- Lifts one corner of a 76 g quadcopter; turns clockwise seen from above.
- Datum: end of the drive spigot it sits on.
- The spigot stands on a gear wheel. It is 3.3 mm thick there, 3.15 at its end and 7.9 long, with a flat 1.25 mm from its axis over the top 3 mm. Its end has a pilot for a 1.4 x 4 mm screw with a head of 2.7 mm.
- A gear housing, 13.7 mm across, ends 4.7 mm below the datum. It is open at the top, 11.7 mm inside, so a hub can reach into it. A guard ring, 74 mm inside, ends 2.7 mm below it.
- 0.19 N at 10,400 rpm with no more than 1.6 mN m; peaks of 0.33 N.
- It hits furniture and floors often, and customers replace it themselves.
- 400,000 a year.

Crashes choose the material: polypropylene bends where a stiffer plastic would crack. It is injection moulded and fed at the hub, so all blades fill alike.

I use three blades, 67.8 mm across, which leaves 3.1 mm to the ring's inside in plan. The chord is widest near the root, 10.7 mm at a radius of 8.5, and 6.1 mm near the tip. Pitch falls from 28° to 20° between the same places, because the tip moves faster. Measured along the rotor's axis, blades are 1.15 mm thick near the root and 0.9 further out, with edges of 0.5 mm; square to the blade that is about 1.0, 0.85 and 0.45 mm. Thrust and torque are estimates until a rig has measured them.

The leading edge is straight and high, and the trailing edge drops toward the root. There it still passes over the gear housing.

The hub is 5 mm thick. Its bore follows spigot and flat with 0.1 mm of play, so it slips on by hand. A floor of 0.9 mm lies under the screw's head, which is sunk in a recess.

CAD program (CadQuery, mm):

```python
"""Propeller CW. Heights are from the floor that the craft stands on: the datum, the spigot's end, is at z = 39.7."""

import math
import cadquery as cq

WALL = 0.9
DRAFT = 0.7  # degrees
LEAN = math.tan(math.radians(DRAFT))
WHEEL_Z, WHEEL_W = 30, 1.8
SPIGOT_D, SPIGOT_TOP, FLAT_X, FLAT_L, SPIGOT_PLAY = 3.3, 39.7, 1.25, 3, 0.1
HUB_D, HUB_Z, HUB_TOP, HUB_WAIST, RECESS_D = 5, 32.2, 42, 39.1, 3.2
HUB_ROUND = 0.4
BLADES, BLADE_EDGE, CAMBER = 3, 0.5, 0.05
BLADE_ROWS = [  # radius; leading edge y and z; trailing edge y and z; thickness along z
    (1.2, 1.5, 41.2, -1.3, 39.9, 1.2),
    (8.5, 2.1, 41.1, -7.3, 36.0, 1.15),
    (31.4, 2.5, 40.3, -3.2, 38.2, 0.9),
    (32.6, 2.2, 40.2, -2.8, 38.3, 0.9),
    (33.4, 1.6, 39.9, -2.1, 38.5, 0.85),
    (33.9, 0.6, 39.6, -1.1, 38.9, 0.8),
]
CLEAR_D = 1.6


def post(d, root, tip, lean=LEAN):
    """A round boss or core pin, d across at the height root, that narrows toward the height tip."""
    small = d / 2 - lean * abs(tip - root)
    low, high = (d / 2, small) if tip > root else (small, d / 2)
    return cq.Workplane(obj=cq.Solid.makeCone(low, high, abs(tip - root), cq.Vector(0, 0, min(root, tip))))


def spigot(play):
    """The wheel's spigot, with the flat that drives the propeller."""
    flat_z = SPIGOT_TOP - FLAT_L + play * 2
    flat = (
        cq.Workplane("XY", origin=(FLAT_X + play / 2 + 1, 0, flat_z))
        .rect(2, SPIGOT_D + 1)
        .extrude(SPIGOT_TOP - flat_z)
    )
    return post(SPIGOT_D + play, WHEEL_Z + WHEEL_W, SPIGOT_TOP, lean=LEAN * 0.8).cut(flat)


def camber_line(row, lift=0.0, edge=0.0):
    """Leading edge, middle and trailing edge of a blade's section, as (y, z)."""
    _, y0, z0, y1, z1, _ = row
    return [(y0, z0 + edge), ((y0 + y1) / 2, (z0 + z1) / 2 + CAMBER * (y0 - y1) + lift), (y1, z1 + edge)]


def blade_section(row):
    upper, lower = (camber_line(row, side * row[5] / 2, side * BLADE_EDGE / 2) for side in (1, -1))
    return (
        cq.Workplane("YZ", origin=(row[0], 0, 0))
        .moveTo(*upper[0])
        .threePointArc(upper[1], upper[2])
        .lineTo(*lower[2])
        .threePointArc(lower[1], lower[0])
        .close()
        .val()
    )


def make_propeller_ccw():
    blade = cq.Workplane(obj=cq.Solid.makeLoft([blade_section(row) for row in BLADE_ROWS], True))
    part = (
        cq.Workplane("XZ")
        .moveTo(0, HUB_Z)
        .lineTo(HUB_D / 2 - 0.07, HUB_Z)
        .lineTo(HUB_D / 2, HUB_WAIST)
        .lineTo(HUB_D / 2, HUB_TOP - HUB_ROUND)
        .tangentArcPoint((HUB_D / 2 - HUB_ROUND, HUB_TOP), relative=False)
        .lineTo(0, HUB_TOP)
        .close()
        .revolve(360, (0, 0, 0), (0, 1, 0))
    )
    for i in range(BLADES):
        part = part.union(blade.rotate((0, 0, 0), (0, 0, 1), i * 360 / BLADES))
    clearance = cq.Workplane("XY", origin=(0, 0, SPIGOT_TOP)).circle(CLEAR_D / 2).extrude(HUB_TOP - SPIGOT_TOP)
    return (
        part.cut(spigot(SPIGOT_PLAY))
        .cut(post(RECESS_D, HUB_TOP, SPIGOT_TOP + WALL))
        .cut(clearance)
    )


def make_propeller_cw():
    return make_propeller_ccw().mirror("XZ")


result = make_propeller_cw()
```
